Body of a small fluorometer that rides past a row of cuvettes. It holds the optics in line and keeps stray light out. 500 a year.

Datum: middle of the front lower edge.

- Cuvettes: read 13 mm in front, 12 mm up.
- Carriage below: two 4 mm dowels at x ±14, 75 mm back, standing 6 mm out; four M4 threads on 28 x 20 mm about the same point.
- Flash lamp on top, 39 mm up: flange 40 mm square, M3 on 32 mm square, arc 10 mm above its face.
- Beam splitter: 15 mm cube, 39 mm back, under the lamp.
- Three lenses, 12 mm across, 4 mm thick, back focus 17.3 mm; two filters 12 x 3 mm, one for the lamp, one for the detector. A ring glued in after each lens holds the glass in place.
- Detector board on the back, over a 2 mm insulating plate that lies on the face 90 mm from the front: M3 at 22 and 35 mm up.
- Lamp monitor diode, 8.2 mm, under the cube.
- Code reader's bracket on the right side, where it also covers the cube's pocket against light: M3 at 23 and 55 mm back, 12 mm up.
- Cable clip on top: M4 on the middle line, 65.5 mm back.

If every optical seat is cut in one solid piece, nothing needs aligning at assembly. So this is a block of 6061 aluminium, 40 x 90 x 39 mm, milled and bored from five sides and anodised matt black against reflections.

A 10 mm bore runs from front to back, 12 mm up, and another comes down from the lamp. They widen to 12.1 mm where lenses and filters sit, and the step between the two diameters is the seat. The lamp's seat is 14.3 mm deep: 7.3 mm puts the lens 17.3 mm from the arc, then come 4 mm of lens and 3 mm of filter. The objective's seat is 6 mm deep, the detector's 20 mm.

The cube goes into a 15.1 mm square pocket from the right, 27.5 mm deep, which centres it. A cutter can't leave sharp corners, so these are relieved at 3.2 mm radius and the cube bears on flat walls.

An 8.3 mm bore from below takes the monitor diode. The four M4 screws pass through the full height, and two dowel holes fix the position on the carriage.

CAD program (FreeCAD, mm):

```python
"""Optical block. The flash comes down through lens and filter, and the cube turns it to the cuvette; the glow returns through the cube to the detector at the back."""

import math
import FreeCAD as App
import Part
from FreeCAD import Vector

UP = Vector(0, 0, 1)
DOWN = Vector(0, 0, -1)
LEFT = Vector(-1, 0, 0)
BACK = Vector(0, 1, 0)
FRONT = Vector(0, -1, 0)
SIDES = (-1, 1)


def square(x, y, pitch):
    return [(x + a * pitch / 2, y + b * pitch / 2) for a in SIDES for b in SIDES]


def corners(width, height):
    return [(a * width / 2, b * height / 2) for a in SIDES for b in SIDES]


PITCH = {2.5: 0.45, 3: 0.5, 4: 0.7, 5: 0.8, 6: 1}
CLEAR = {2.5: 2.9, 3: 3.4, 4: 4.5, 5: 5.5, 6: 6.6}
LEAD_IN = 0.5
SLIP = 0.05
PIN_D = 4
CLIP_THREAD = 6.7
SCAN_Y = 147
SLED = (56, 30, 78)
OPTIC_W = 40
OPTIC_FRONT = 72
OPTIC_H = 39
OPTIC_L = SCAN_Y + SLED[1] / 2 - OPTIC_FRONT
OPTIC_SCREW_AT, OPTIC_PIN_AT = corners(28, 20), [(-14, 0), (14, 0)]  # about the carriage's middle
BEAM_Z, BEAM_D, CUBE, CUBE_Y, CUBE_RELIEF = 12, 10, 15, 39, 3.2  # from the block's front lower edge; the cutter's radius in the corners of the cube's pocket
SMALL_LENS, BACK_FOCUS, FILTER_T, LENS_PLAY = (12, 1.6, 4), 17.3, 3, 0.1  # lens: diameter, edge, middle
OBJECTIVE_DEPTH = 6
DETECTOR_DEPTH = 20
ARC_H = 10
LAMP_DEPTH = BACK_FOCUS - ARC_H + SMALL_LENS[2] + FILTER_T
LAMP_HOLE_AT = square(0, 0, 32)
DIODE_D = 8.2
READER_BRACKET_AT = [(CUBE_Y + side * 16, BEAM_Z) for side in SIDES]
PREAMP_Z = 20
PREAMP_HOLE_AT = [(0, 2), (0, 15)]
OPTIC_SEAT = Vector(0, SCAN_Y - OPTIC_FRONT, 0)
OBJECTIVE_FACE, DETECTOR_FACE = Vector(0, 0, BEAM_Z), Vector(0, OPTIC_L, BEAM_Z)
LAMP_FACE, MONITOR_FACE = Vector(0, CUBE_Y, OPTIC_H), Vector(0, CUBE_Y, 0)
CUBE_FACE = Vector(OPTIC_W / 2, 0, 0)
INSULATOR_FACE = Vector(0, OPTIC_L, PREAMP_Z)
OPTIC_CLIP_FACE = Vector(0, 65.5, OPTIC_H)


def bore(shape, spots, way, d, depth):
    """Holes from the spots into the work, along way."""
    return shape.cut([Part.makeCylinder(d / 2, depth, spot, way) for spot in spots])


def seat(shape, spots, way, d, depth):
    """A bore with a lead-in, for what is pressed or slid into it."""
    shape = bore(shape, spots, way, d, depth)
    return shape.cut([Part.makeCone(d / 2 + LEAD_IN, d / 2, LEAD_IN, spot, way) for spot in spots])


def tapped(shape, spots, way, size, depth):
    """A blind thread; its core hole runs three pitches deeper."""
    shape = bore(shape, spots, way, size, depth)
    return bore(shape, spots, way, size - PITCH[size], depth + 3 * PITCH[size])


def cube_pocket():
    """A square with relieved corners, on the optical block's right side. Its floor and walls aim the cube."""
    side = CUBE + LENS_PLAY
    centre = CUBE_FACE + Vector(0, CUBE_Y, BEAM_Z)
    half = side / 2
    relief = (side / math.sqrt(2) - CUBE_RELIEF + 0.1) / math.sqrt(2)
    near = relief - math.sqrt(CUBE_RELIEF**2 - (half - relief)**2)
    far = relief + CUBE_RELIEF / math.sqrt(2)
    start = centre + Vector(0, half, near)
    middle = centre + Vector(0, far, far)
    end = centre + Vector(0, near, half)
    corner = [
        Part.Arc(start, middle, end).toShape(),
        Part.makeLine(end, centre + Vector(0, -near, half)),
    ]
    edges = [edge.rotated(centre, Vector(1, 0, 0), turn) for turn in (0, 90, 180, 270) for edge in corner]
    return Part.Face(Part.Wire(edges))


CUBE_DEPTH = (OPTIC_W + CUBE) / 2

block = Part.makeBox(OPTIC_W, OPTIC_L, OPTIC_H, Vector(-OPTIC_W / 2, 0, 0))
block = block.cut(cube_pocket().extrude(LEFT * CUBE_DEPTH))
block = bore(block, [OBJECTIVE_FACE], BACK, BEAM_D, OPTIC_L)
block = bore(block, [LAMP_FACE], DOWN, BEAM_D, OPTIC_H - BEAM_Z)
for face, way, depth in (
    (OBJECTIVE_FACE, BACK, OBJECTIVE_DEPTH),
    (DETECTOR_FACE, FRONT, DETECTOR_DEPTH),
    (LAMP_FACE, DOWN, LAMP_DEPTH),
):
    block = seat(block, [face], way, SMALL_LENS[0] + LENS_PLAY, depth)
block = seat(block, [MONITOR_FACE], UP, DIODE_D + LENS_PLAY, BEAM_Z)
block = tapped(block, [LAMP_FACE + Vector(x, y, 0) for x, y in LAMP_HOLE_AT], DOWN, 3, 7.5)
block = tapped(block, [CUBE_FACE + Vector(0, y, z) for y, z in READER_BRACKET_AT], LEFT, 3, 7.5)
block = tapped(block, [INSULATOR_FACE + Vector(-x, 0, z) for x, z in PREAMP_HOLE_AT], FRONT, 3, 7.5)
block = tapped(block, [OPTIC_CLIP_FACE], DOWN, 4, CLIP_THREAD)
block = bore(block, [OPTIC_SEAT + Vector(x, y, OPTIC_H) for x, y in OPTIC_SCREW_AT], DOWN, CLEAR[4], OPTIC_H)
block = seat(block, [OPTIC_SEAT + Vector(x, y, 0) for x, y in OPTIC_PIN_AT], UP, PIN_D + SLIP, 8)

result = block.removeSplitter()
Part.show(result)
```
